- Lower half of a five-stage Roots vacuum pump's housing, 210 long, split at the shafts. 1,000 a year.
- Datum: gear-end face, middle line, split plane.
- Two iron rotors, 79.8 across and held lengthwise at the gear end, turn at 7,000 rpm at y ±30. Lobes: x 10.1-19.8, 34.1-45.78, 60.1-77.75, 92.1-123.65, 140.1-209.55. Gap before plating: 0.1 at tips and gear-side faces; 0.2 to 0.45 at the others. Nickel takes 0.02 of each. Necks between them: 27.7.
- Upper half: M6 at x 29 to 181, every 38, y ±85; dowels of 6 at 48/85 and 162/-85. Gas climbs into it, 24 wide, at x 23.5-30.5, 49.5-56.5, 81.5-88.5, 127.5-136.5.
- End plates, which carry the rotors' bearings and an O-ring that runs 45 from the shafts' axes: M6 at y/z ±52/-47, dowels of 6 at ±77/-22.
- Bottom plate, 209 x 98, at z -56: M5 at x 15, 75, 135, 195, y ±35. On its middle line, an outlet of 8 x 24 at x 15 and a relief port of 13 at x 135.
- Water coolers beside it: M5 at x 33, 81, 129, 177, y ±59.
- Vacuum, water vapour, up to 110 °C.

Running gaps of 0.1 decide the material. Aluminium grows about 12 millionths per kelvin more than the iron rotors. Over the 140 mm to the widest chamber and 90 K that is 0.15, more than the gap. Ductile iron grows with them, and nickel plate protects it from damp gas.

Sand casting gives the outer form, with 1° draft and 3 mm stock on the faces to be milled. Chambers and passages are milled from the solid.

- **Bores:** 80 across before plating, for 0.1 at the tips. Nickel on rotor and bore leaves 0.08. Rotors 87 K hotter than the housing grow 0.04 at the tips, which leaves 0.04.
- **Chamber limits:** as drawn, bores and end faces have none, and an ordinary ±0.1 would use up the gaps at tips and gear-side faces. Before the part is made, the bores need a radius of 40 to 40.02 about the shafts' axes, and the chambers' end faces ±0.02 from the gear-end face.
- **Partitions:** 14 and 16 thick. Each holds a climbing passage 7 or 9 long, with 3.5 of wall on both sides.
- **Pockets:** 16 deep in the underside, they lead gas from each of the first four chambers to its passage; the bottom plate closes them.
- **Split seals:** two grooves, 2.6 x 1.5, squeeze a 2 mm cord by 25%. They run 3.7 outside the bores.
- **Split dowels:** two holes of 6 H7, within 0.03 of position, as a shift between the halves comes off the tip gap.
- **End dowels:** four holes of 6 H7, within 0.03 of position to the bores. They place the rotors' bearings, so a shift here comes off the tip gap too, and an ordinary ±0.1 would use up the gap. At 0.03 a hole strays by 0.015 at most. The end plates' designer is asked for the same 0.03 between their dowel holes and bearing seats. With the split dowels in both halves, that makes four strays. All one way, they would take 0.06, more than the 0.04 left at the tips; by the root of their summed squares, they seldom pass 0.03.

CAD program (FreeCAD, mm):

```python
"""Lower casing, drawn underside up: y and z have the opposite signs to the brief's, and the gear-end face lies at x = -100."""

import math
import FreeCAD as App
import Part
from FreeCAD import Vector

X, Y, Z = Vector(1, 0, 0), Vector(0, 1, 0), Vector(0, 0, 1)
SIDES = (-1, 1)
PITCH = {3: 0.5, 4: 0.7, 5: 0.8, 6: 1, 8: 1.25}
GROOVE_W = 2.6
GROOVE_DEPTH = 1.5
DOWEL, DOWEL_LENGTH = 6, 16
LOBES, ROLL_R, GAP = 3, 5, 0.1  # cycloid lobes; running gap to the casing before plating, at tips and gear-side faces
MESH_GAP = 0.2  # lobe to lobe, bare and cold: nickel takes 0.02, heat 0.06, the gears' play and pitch 0.06, form and run-out 0.03
SPACING = 4 * LOBES * ROLL_R
BORE_D = SPACING + 4 * ROLL_R - MESH_GAP + 2 * GAP
STAGE_WIDTHS, PARTITIONS, END_WALL = (70, 32, 18, 12, 10), (16, 14, 14, 14), 10  # the first stage sweeps 2,000 L/min, the last 286
CASING_X1 = 110
CASING_L = sum(STAGE_WIDTHS) + sum(PARTITIONS) + END_WALL
CASING_X0 = CASING_X1 - CASING_L
CASING_X = CASING_X1 - CASING_L / 2
STAGES = [(CASING_X1 - sum(STAGE_WIDTHS[:k + 1]) - sum(PARTITIONS[:k]), w) for k, w in enumerate(STAGE_WIDTHS)]  # start, width
BARREL_R = 53
CASING_H = 56
SPLIT_W = 188
FLANGE_T = 18
CUSP_Z = 28
CAST_DRAFT, CAST_R, CAST_STOCK = 1, 3, 3  # of the sand castings
PASSAGE_W, PASSAGE_WALL, POCKET_Z, POCKET_R = 24, 3.5, 40, 3.2
INLET_X = 70
INLET_PORT = (56, 40)
OUTLET_X = STAGES[-1][0] + STAGE_WIDTHS[-1] / 2
SPLIT_Y, SPLIT_T, SPLIT_PITCH, SPLIT_THREAD, SEAL_R = 85, 26, 38, 17, 45
SPLIT_SCREWS = [(CASING_X + SPLIT_PITCH * k, s * SPLIT_Y) for k in range(-2, 3) for s in SIDES]
RIB_T, RIB_W, RIB_XS = 9, 176, [CASING_X + SPLIT_PITCH * (k + 0.5) for k in range(-2, 2)]
SPLIT_DOWELS = [(RIB_XS[0], -SPLIT_Y), (RIB_XS[-1], SPLIT_Y)]
END_SCREWS = [(s * 52, 47) for s in SIDES]
END_THREAD = 12
END_DOWELS = [(s * 77, 22) for s in SIDES]  # 6 H7, within 0.03 of position to the bores
LID_SEAL = (201, 54, 8)
LID_SCREW_Y = 35
LID_THREAD = 10
LID_XS = [OUTLET_X + 60 * k for k in range(4)]
LID_SCREWS = [(x, s * LID_SCREW_Y) for x in LID_XS for s in SIDES]
DILUTION_Y = 67
PORTS = [(x + 1, min(x + width - 1, INLET_X + INLET_PORT[0] / 2)) for x, width in STAGES]
CLIMBS = [(x - wall + PASSAGE_WALL, x - PASSAGE_WALL) for (x, _), wall in zip(STAGES, PARTITIONS)]
LOWER_POCKETS = [(climb[0], port[1]) for port, climb in zip(PORTS, CLIMBS)]
PLATE_W = 168
PAD = 2
THROAT_D = 28
COOLER_YS = (50, 68, 83)
COOLER_SCREW_Y = sum(COOLER_YS[:2]) / 2
COOLER_SCREWS = [(48 * (k + 0.5), COOLER_SCREW_Y) for k in range(-2, 2)]
COOLER_HOLES = [(CASING_X + x, s * y) for s in SIDES for x, y in COOLER_SCREWS]
DRAFT = math.radians(CAST_DRAFT)


def outline(points, z, inset=0):
    """A polygon, anticlockwise; a third number rounds that corner."""
    corners = [Vector(p[0], p[1], z) for p in points]
    bends = []
    for i, p in enumerate(points):
        u = (corners[i] - corners[i - 1]).normalize()
        v = (corners[(i + 1) % len(points)] - corners[i]).normalize()
        corner = corners[i] + Vector(-u.y - v.y, u.x + v.x, 0) * (inset / (1 + u.dot(v)))
        if len(p) == 3:
            half_turn = u.getAngle(v) / 2
            r = p[2] - math.copysign(inset, u.cross(v).z)
            reach = r * math.tan(half_turn)
            middle = corner + (v - u).normalize() * (r / math.cos(half_turn) - r)
            bends.append((corner - u * reach, middle, corner + v * reach))
        else:
            bends.append((corner,))
    edges = []
    for i, bend in enumerate(bends):
        edges.append(Part.LineSegment(bends[i - 1][-1], bend[0]).toShape())
        if len(bend) == 3:
            edges.append(Part.Arc(*bend).toShape())
    return Part.Wire(edges)


def rounded_box(length, width, corner, x, top, depth):
    places = ((-1, -1), (1, -1), (1, 1), (-1, 1))
    points = [(x + s * length / 2, t * width / 2, corner) for s, t in places]
    return Part.Face(outline(points, top - depth)).extrude(Z * depth)


def drill(part, d, depth, places, way):
    """Holes that start at those places and go that way."""
    return part.cut([Part.makeCylinder(d / 2, depth, p, way) for p in places])


def tap(part, d, depth, places, way):
    """Blind threads, with the core hole two pitches deeper."""
    pitch = PITCH.get(d, 1)
    part = drill(part, d, depth, places, way)
    return drill(part, round(d - pitch, 1), depth + 2 * pitch, places, way)


def pocket(part, x0, x1, width, top, depth):
    return part.cut(rounded_box(x1 - x0, width, POCKET_R, (x0 + x1) / 2, top, depth))


def square_groove(part, size, x, z):
    length, width, corner = size
    outer = rounded_box(length + GROOVE_W, width + GROOVE_W, corner + GROOVE_W / 2, x, z, GROOVE_DEPTH)
    inner = rounded_box(length - GROOVE_W, width - GROOVE_W, corner - GROOVE_W / 2, x, z, GROOVE_DEPTH)
    return part.cut(outer.cut(inner))


def barrel_section(x, land, height):
    """Both barrels, with the land on top and the split flange below."""
    r = CAST_R + 1
    reach = BARREL_R + r
    axis_y, edge_y = SPACING / 2, SPLIT_W / 2 + 5
    land_y = land / 2 + 1
    top_y = land_y - height * math.tan(DRAFT)
    # directions from the barrel's axis to the centres of the two fillets
    low = math.asin((SPLIT_T + r) / reach)
    high = DRAFT + math.acos(((land_y - axis_y) * math.cos(DRAFT) + r) / reach)
    edges = [
        Part.LineSegment(Vector(x, -edge_y, -CAST_STOCK), Vector(x, edge_y, -CAST_STOCK)).toShape(),
        Part.LineSegment(Vector(x, -top_y, height), Vector(x, top_y, height)).toShape(),
    ]
    for s in SIDES:
        def polar(centre, radius, angle):
            return (centre[0] + radius * math.cos(angle), centre[1] + radius * math.sin(angle))

        def arc(centre, radius, start, end):
            points = [polar(centre, radius, a) for a in (start, (start + end) / 2, end)]
            return Part.Arc(*[Vector(x, s * y, z) for y, z in points]).toShape()

        def line(a, b):
            return Part.LineSegment(Vector(x, s * a[0], a[1]), Vector(x, s * b[0], b[1])).toShape()

        axis = (axis_y, 0)
        c0, c1 = polar(axis, reach, low), polar(axis, reach, high)
        edges += [
            line((edge_y, -CAST_STOCK), (edge_y, SPLIT_T)),
            line((edge_y, SPLIT_T), (c0[0], SPLIT_T)),
            arc(c0, r, 1.5 * math.pi, math.pi + low),
            arc(axis, BARREL_R, low, high),
            arc(c1, r, math.pi + high, math.pi + DRAFT),
            line(polar(c1, r, math.pi + DRAFT), (top_y, height)),
        ]
    return Part.Face(Part.Wire(Part.sortEdges(edges)[0]))


def rib(x, height):
    wires = []
    y = (RIB_W - RIB_T) / 2
    for z in (-CAST_STOCK, height):
        r = RIB_T / 2 - (z + CAST_STOCK) * math.tan(DRAFT)
        a, b, c, d = Vector(x + r, -y, z), Vector(x + r, y, z), Vector(x - r, y, z), Vector(x - r, -y, z)
        wires.append(Part.Wire([
            Part.LineSegment(a, b).toShape(),
            Part.Arc(b, Vector(x, y + r, z), c).toShape(),
            Part.LineSegment(c, d).toShape(),
            Part.Arc(d, Vector(x, -y - r, z), a).toShape(),
        ]))
    return Part.makeLoft(wires, True, True)


def end_flange(s, height):
    y = SPLIT_W / 2 + 5
    inner, outer = CASING_L / 2 - FLANGE_T, CASING_L / 2 + FLANGE_T
    lean = (height + CAST_STOCK) * math.tan(DRAFT)
    points = [(inner, -CAST_STOCK), (outer, -CAST_STOCK), (outer, height), (inner + lean, height), (inner, -CAST_STOCK)]
    profile = Part.makePolygon([Vector(CASING_X + s * u, -y, z) for u, z in points])
    return Part.Face(profile).extrude(Y * (2 * y))


def casing_casting():
    """One pattern for both halves, parted under the split face, with stock on that face, the land and the ends."""
    top, neck = CASING_H + CAST_STOCK, CASING_L / 2 - FLANGE_T
    height = top + CAST_R
    quarter = [(CASING_L / 2 + CAST_STOCK + 1, PLATE_W / 2), (neck - 1, PLATE_W / 2, CAST_R), (neck - 5, SPLIT_W / 2, 2 * CAST_R)]
    half = quarter + [(-p[0], *p[1:]) for p in quarter[::-1]]
    shoulder = [(SPLIT_W / 2 + 1, -CAST_STOCK - 1), (SPLIT_W / 2 + 1, SPLIT_T), (DILUTION_Y, top)]

    barrel = barrel_section(CASING_X0, 2 * (DILUTION_Y + PAD), height).extrude(X * CASING_L)  # wide enough for the coolers, and for a gas port and a probe on the upper half
    part = barrel.multiFuse([rib(x, height) for x in RIB_XS] + [end_flange(s, height) for s in SIDES]).removeSplitter()

    # where the ribs and the end flanges meet the barrels
    roots = []
    for e in part.Edges:
        c = e.CenterOfMass
        across = e.BoundBox.XLength < RIB_T + 1
        if across and SPLIT_T - 1 < c.z < height - 1 and (c.z < SPLIT_T + 1 or abs(c.y) < RIB_W / 2 - RIB_T):
            roots.append(e)
    part = part.makeFillet(CAST_R, roots)

    plan = [(CASING_X + s * p[0], s * p[1], *p[2:]) for s in SIDES for p in half]
    rise = top + CAST_STOCK + 0.5
    part = part.common(Part.makeLoft([
        outline(plan, -CAST_STOCK),
        outline(plan, rise - CAST_STOCK, rise * math.tan(DRAFT)),
    ], True, True))

    points = shoulder + [(-y, z) for y, z in shoulder[::-1]]
    profile = Part.makePolygon([Vector(CASING_X - CASING_L, y, z) for y, z in points + points[:1]])
    return part.common(Part.Face(profile).extrude(X * (2 * CASING_L)))


CASING_ENDS = ((CASING_X0, X), (CASING_X1, -X))


def casing_half():
    """What is machined alike in both halves, with the split face at z = 0 and the land at the top."""
    width = SPLIT_W + 2
    part = casing_casting().common(Part.makeBox(CASING_L, width, CASING_H, Vector(CASING_X0, -width / 2, 0)))
    part = drill(part, THROAT_D, CASING_L, [Vector(CASING_X1, s * SPACING / 2, 0) for s in SIDES], -X)
    for x, width in STAGES:
        bores = [Part.makeCylinder(BORE_D / 2, width, Vector(x + width, s * SPACING / 2, 0), -X) for s in SIDES]
        cusp = Part.makeBox(width, SPACING, 2 * CUSP_Z, Vector(x, -SPACING / 2, -CUSP_Z))
        part = part.cut(bores[0].multiFuse([bores[1], cusp]).removeSplitter())
    for way in PORTS[1:] + CLIMBS:
        part = pocket(part, *way, PASSAGE_W, CASING_H, CASING_H)
    part = square_groove(part, LID_SEAL, CASING_X, CASING_H)
    part = tap(part, 5, LID_THREAD, [Vector(x, y, CASING_H) for x, y in LID_SCREWS], -Z)
    for x, way in CASING_ENDS:
        part = tap(part, 6, END_THREAD, [Vector(x, y, z) for y, z in END_SCREWS], way)
    return part


part = casing_half()
part = pocket(part, *PORTS[0], PASSAGE_W, CASING_H, CASING_H)
for way in LOWER_POCKETS:
    part = pocket(part, *way, PASSAGE_W, CASING_H, CASING_H - POCKET_Z)
for s in SIDES:
    y = s * (SPACING / 2 + SEAL_R)
    part = part.cut(Part.makeBox(CASING_L, GROOVE_W, GROOVE_DEPTH, Vector(CASING_X0, y - GROOVE_W / 2, 0)))
screws = [Vector(x, y, 0) for x, y in SPLIT_SCREWS]
part = drill(part, 6, SPLIT_THREAD, screws, Z)
part = drill(part, 6 - PITCH[6], SPLIT_T + 1, screws, Z)
part = drill(part, DOWEL, DOWEL_LENGTH / 2, [Vector(x, y, 0) for x, y in SPLIT_DOWELS], Z)
part = tap(part, 5, LID_THREAD, [Vector(x, y, CASING_H) for x, y in COOLER_HOLES], -Z)
for x, way in CASING_ENDS:
    part = drill(part, DOWEL, DOWEL_LENGTH / 2, [Vector(x, y, z) for y, z in END_DOWELS], way)

result = part.removeSplitter()
Part.show(result)
```
